- Holds a chain sprocket and two Bowden sheath ends apart in a warm waist pack.
- Datum: chain plane x 0 (positive outward), mid-depth y 0, bottom z 0; mm.
- Sprocket axis: y 1.5, z 104. Its outer bearing is 17 × 5 with a 19 × 1.1 flange, flange face at x 9.5.
- Motor block: x −4.5 to −12, y ±15.9, z 104 ± 16; two M3 bolts along y at x −8.5, z 104 ± 12.5.
- Sheath ferrules: 6 diameter, tops at z 4, y −6.8 and 9.8; each bears on an 8 × 0.8 washer. Cable 1.6.
- Load: 854 N between sprocket and either ferrule.
- A dovetailed slide, 25.4 wide and 1.7 thick, keeps the bearing in above z 88.
- Case: wall at y 20; M3 posts at x −16, z 28 and 76, faces at y 17.
- A cable bar screws on with two M2 at x −9, y ±11, z 7.8.
- Room: x −20.4 to 11.7, z under 149.5.
- 100 a year.

The job is to carry 854 N over about 100 mm without letting the sprocket lean. A channel does it: two 4 mm side walls joined by an outer web, open inward for the motor block.

The side walls reach 11 mm inward of the chain and 11.5 mm outward, so the pull runs near the middle of the section and hardly bows them. At the tie bolt, where the web is slotted too, about 208 mm² remains, a mean of 4.1 MPa. The off-centre strand adds bending, and creep in a warm pack is to be tested.

PA12 powder printing suits the undercut slide track and the washer slots. The part is laid so that the pull stays within the layers. A printed bore varies too much to seat a bearing, so that seat is printed at 16.5 mm and reamed to 17 mm. Printed at 17 mm, a bore that comes out 0.3 mm large would leave the reamer nothing to cut; from 16.5 mm it still leaves 0.2 mm.

A tie bolt at z 55 holds the walls together below the motor block. The washers slide in from the outer side. Two lugs take the case screws, and a 20 mm window above the bearing saves a little mass.

The part in build123d (millimetres):

```python
"""Right cartridge. It is drawn with x positive inward; the last step mirrors it, so that x is positive outward."""

import math
from build123d import *

LEFT, RIGHT = -1, 1
CLEAR = {2: 2.4, 3: 3.4, 4: 4.5, 5: 5.5}
INSERT_LENGTH = {2: 4, 3: 4, 4: 6}
GAP = 0.3
STRAP_Z = 99
CASE_T = 2.5
STOP_AT = (-64, STRAP_Z)
STOP_PITCH = 10
CHAIN_X, CARTRIDGE_W, CARTRIDGE_H, PLATE_T = 62, 40, 149, 4
CARTRIDGE_Y = -CASE_T - CARTRIDGE_W / 2
DRIVE_SHIFT = 1.5  # the sprocket's axis lies this far from mid-depth toward the case's wall
MOTOR_Z = {LEFT: 131, RIGHT: 104}
OUTER_X, BEARING_X, SLIDE_X, SLIDE_Z, SLIDE_W = -11.5, -4.5, -9.5, 88, 26
WEB_WINDOW_D, WEB_WINDOW_Z = 20, {LEFT: 102, RIGHT: 133}  # under the sliding cover, away from the tip bearing
OUTLET_H, OUTLET_X, SOCKET_Z = 12, 9, 4
WALL_X = 11  # the side walls reach nearly as far inward of the chain as outward, so that its pull hardly bows them
TIE_BOLT, LUG_X, LUG_Z, LUG_Y = (9.3, 55), 16, (28, 76), -5.5
RELIEF_Z = 7.8
RELIEF_PITCH = 22
GEARBOX_X = 12
BLOCK_X = (4.5, GEARBOX_X)
BLOCK_BOLT_X = 8.5
BLOCK_BOLT_Z = 12.5
BLOCK_H = CARTRIDGE_W / 2 - PLATE_T
PITCH = 6.35
TEETH = 8
CHAIN_R = PITCH / 2 / math.sin(math.pi / TEETH)
BEARING_D, BEARING_W, FLANGE_D, FLANGE_T = TIP_BEARING = 17, 5, 19, 1.1  # flanged bearing F689ZZ
REAMING = 0.5  # left across the bearing's seat, which is reamed to BEARING_D after printing
SEAT_D, SEAT_BORE, SEAT_T = 8, 2.7, 0.8
FERRULE_D = 6
FERRULE_L = 12
CUT = Mode.SUBTRACT
STANDING = (Align.CENTER, Align.CENTER, Align.MIN)
UP, DOWN, FRONT, BACK, PLUS_X, MINUS_X = (0, 0, 1), (0, 0, -1), (0, -1, 0), (0, 1, 0), (1, 0, 0), (-1, 0, 0)


def at_y(y):
    """Sketch plane with x across and z up; a positive extrusion goes toward -y."""
    return Plane.XZ.offset(-y)


def facing(at, way):
    """A place whose z points the given way."""
    return Location(Plane(at, x_dir=BACK if abs(Vector(way).X) > 0.9 else Vector(way).cross(Vector(PLUS_X)).cross(Vector(way)), z_dir=way))


def rounded(corners):
    """The face inside corners (x, y) or (x, y, radius)."""
    points, arcs = [Vector(c[0], c[1]) for c in corners], []
    for k, corner in enumerate(corners):
        here, radius = points[k], corner[2] if len(corner) > 2 else 0
        a, b = (points[k - 1] - here).normalized(), (points[(k + 1) % len(points)] - here).normalized()
        half = math.radians(a.get_angle(b)) / 2
        reach = radius / math.tan(half)
        arcs.append((here + a * reach, here + (a + b).normalized() * (radius / math.sin(half) - radius), here + b * reach) if radius else (here,))
    edges = []
    for arc, following in zip(arcs, arcs[1:] + arcs[:1]):
        edges += [Edge.make_three_point_arc(*arc)] if len(arc) == 3 else []
        edges.append(Edge.make_line(arc[-1], following[0]))
    face = Face(Wire(edges))
    return face if face.normal_at().Z > 0 else -face


def block(xs, ys, zs, mode=Mode.ADD):
    """A box between two x, two y and two z, as a feature of the part being built."""
    with Locations(tuple(sum(v) / 2 for v in (xs, ys, zs))):
        Box(*(abs(v[1] - v[0]) for v in (xs, ys, zs)), mode=mode)


def boss(at, way, d, length, mode=Mode.ADD):
    with Locations(facing(at, way)):
        Cylinder(d / 2, length, align=STANDING, mode=mode)


def hole(at, way, d, depth):
    boss(at, way, d, depth, CUT)


def insert_hole(at, way, size, depth=None):
    hole(at, way, size + 1, depth or INSERT_LENGTH[size] + 2)


STOP_SCREWS = [(STOP_AT[0], STOP_AT[1] + s * STOP_PITCH / 2) for s in (-1, 1)]


def cartridge_bolts(side):
    return [(BLOCK_BOLT_X, MOTOR_Z[side] + s * BLOCK_BOLT_Z) for s in (-1, 1)] + [TIE_BOLT]


def dovetail(play):
    return rounded([(OUTER_X, s * (SLIDE_W / 2 - 1.2 - play)) for s in (1, -1)] + [(SLIDE_X - play, s * (SLIDE_W / 2 - play)) for s in (-1, 1)])


side = RIGHT

motor, tie, half, wide = MOTOR_Z[side], TIE_BOLT[1], CARTRIDGE_W / 2, BLOCK_X[1] + 1
top = [(wide, CARTRIDGE_H, 3)] if side == LEFT else [(wide, motor + 21, 5), (6, motor + 29, 5), (6, CARTRIDGE_H, 3)]
with BuildPart() as part:
    with BuildSketch(Plane.XZ):
        add(rounded([(OUTER_X, 0), (OUTLET_X, 0), (OUTLET_X, OUTLET_H + 3, 20), (WALL_X, OUTLET_H + 15, 20), (WALL_X, tie - 13, 8), (wide, tie - 5, 5), (wide, tie + 5, 5),
                     (WALL_X, tie + 13, 8), (WALL_X, motor - 28, 5), (wide, motor - 20, 5), *top, (OUTER_X, CARTRIDGE_H)]))
    extrude(amount=half, both=True)
    block((OUTER_X + 3, wide), (-BLOCK_H, BLOCK_H), (OUTLET_H, SLIDE_Z - 3), CUT)
    block((BEARING_X, wide), (-BLOCK_H, BLOCK_H), (OUTLET_H, CARTRIDGE_H - 3), CUT)
    block((BLOCK_X[0] - 0.5, wide), (-BLOCK_H, BLOCK_H), (SLIDE_Z, CARTRIDGE_H), CUT)
    boss((TIE_BOLT[0], -half, tie), BACK, 7, CARTRIDGE_W)
    with BuildSketch(Plane.YZ.offset(OUTER_X)):
        with Locations((0, (OUTLET_H + SLIDE_Z) / 2 - 1.5)), GridLocations(10, 35, 3, 2):
            SlotOverall(29, 6, rotation=90)
    extrude(amount=3, mode=CUT)
    hole((SLIDE_X, 0, WEB_WINDOW_Z[side]), PLUS_X, WEB_WINDOW_D, BEARING_W)
    # Tip bearing and the track of its cover
    with BuildSketch(Plane.XY.offset(SLIDE_Z)):
        add(dovetail(0))
    extrude(amount=CARTRIDGE_H - SLIDE_Z, mode=CUT)
    hole((SLIDE_X, DRIVE_SHIFT, motor), PLUS_X, BEARING_D - REAMING, BEARING_W)
    hole((SLIDE_X, DRIVE_SHIFT, motor), PLUS_X, FLANGE_D + 0.6, FLANGE_T)
    # Sheath sockets
    for y in (DRIVE_SHIFT - CHAIN_R, DRIVE_SHIFT + CHAIN_R):
        with Locations(facing((0, y, 0), DOWN)):
            Cone(6, 4.5, 5, align=STANDING)
        hole((0, y, SOCKET_Z), DOWN, FERRULE_D + 0.4, FERRULE_L)
        hole((0, y, SOCKET_Z), UP, SEAT_BORE, OUTLET_H - SOCKET_Z)
        with BuildSketch(Plane.XY.offset(SOCKET_Z + SEAT_T)):  # the seat washer slides in from the side
            SlotCenterPoint((OUTER_X, y), (0, y), SEAT_D + 2 * GAP)
        extrude(amount=-SEAT_T - 2 * GAP, mode=CUT)
    for y in (-RELIEF_PITCH / 2, RELIEF_PITCH / 2):
        insert_hole((OUTLET_X, y, RELIEF_Z), MINUS_X, 2, 5)
    for x, z in cartridge_bolts(side):
        hole((x, -half, z), BACK, CLEAR[3], CARTRIDGE_W)
        insert_hole((x, half, z), FRONT, 3, INSERT_LENGTH[3])
    for z in LUG_Z:
        with BuildSketch(at_y(LUG_Y - CARTRIDGE_Y)):
            add(rounded([(5, z - 4), (LUG_X + 4, z - 4, 3.9), (LUG_X + 4, z + 4, 3.9), (5, z + 4)]))
            with Locations((LUG_X, z)):
                Circle(CLEAR[3] / 2, mode=CUT)
        extrude(amount=PLATE_T)
    if side == LEFT:
        for x, z in STOP_SCREWS:
            insert_hole((x + CHAIN_X, -half, z), BACK, 2, PLATE_T)
    else:
        mirror(about=Plane.YZ, mode=Mode.REPLACE)

result = part.part
```
